On a stone carver's tailstock, a hand-turned feed screw pushes the quill. Its end cover must also hold that screw lengthwise.

Measure from the housing's end face.

- Housing: 42 mm bore, end face about 69 mm across, three M5 threads on a 56 mm circle, one at the top.
- Feed screw: 13.95 mm journal through the cover. Inside, a 26 mm collar starts 4 mm in. Outside, the handwheel's hub starts 14.1 mm out.
- The screw must turn freely with about 0.1 mm of end play.
- Thrust up to 2 kN toward the handwheel in use, and a push the other way when the centre is ejected.
- Turned by hand, in splashing water.
- One per machine, 200 machines a year.

Both thrust faces and the bore must run true to each other, which makes this a turned piece. C45 bar gives a harder rubbing face than mild steel.

A 14 mm flange and a 4 mm spigot add up to 18 mm. Between collar and hub there are 18.1 mm, which leaves the 0.1 mm of play. The spigot measures 41.96 mm for the 42 mm bore and centres the 14 mm hole on the quill. The flange is 68 mm across, just inside the housing's edge.

In use the collar presses on the spigot's end: 2000 N over a ring of 14 to 26 mm is 5 MPa, low enough for a greased face turned by hand. That thrust pulls on three M5 screws in 5.5 mm holes, about 670 N each, or 47 MPa. Two chuckings do the turning, and a jig places the holes. The steel is blackened.

The model, in CadQuery:

```python
"""Tailstock cap."""

import math
import cadquery as cq


def polar(radius, *angles):
    return [(radius * math.cos(math.radians(a)), radius * math.sin(math.radians(a))) for a in angles]


CLEAR = {4: 4.5, 5: 5.5, 6: 6.6, 8: 9, 10: 11, 12: 13.5}
LEAD_IN = 0.5
FEED_JOURNAL = 14
FEED_COLLAR = (26, 4, 10)
TAIL_CAP_T = 14
TAIL_CAP_HOLES = polar(28, 90, 210, 330)
TAIL_SEAT = (42, 36)


def turned(*profile):
    """The solid that (diameter, z) points sweep round z."""
    return cq.Workplane("XZ").polyline([(d / 2, z) for d, z in profile]).close().revolve(360, (0, 0), (0, 1))


spigot, bore, high = TAIL_SEAT[0] - 0.04, FEED_JOURNAL, FEED_COLLAR[1]
cap = turned((bore, -TAIL_CAP_T), (66, -TAIL_CAP_T), (68, 1 - TAIL_CAP_T), (68, 0), (spigot, 0), (spigot, high - LEAD_IN), (spigot - 1, high), (bore, high))
holes = cq.Workplane("XY", origin=(0, 0, -TAIL_CAP_T)).pushPoints(TAIL_CAP_HOLES).circle(CLEAR[5] / 2).extrude(TAIL_CAP_T)

result = cap.cut(holes)
```
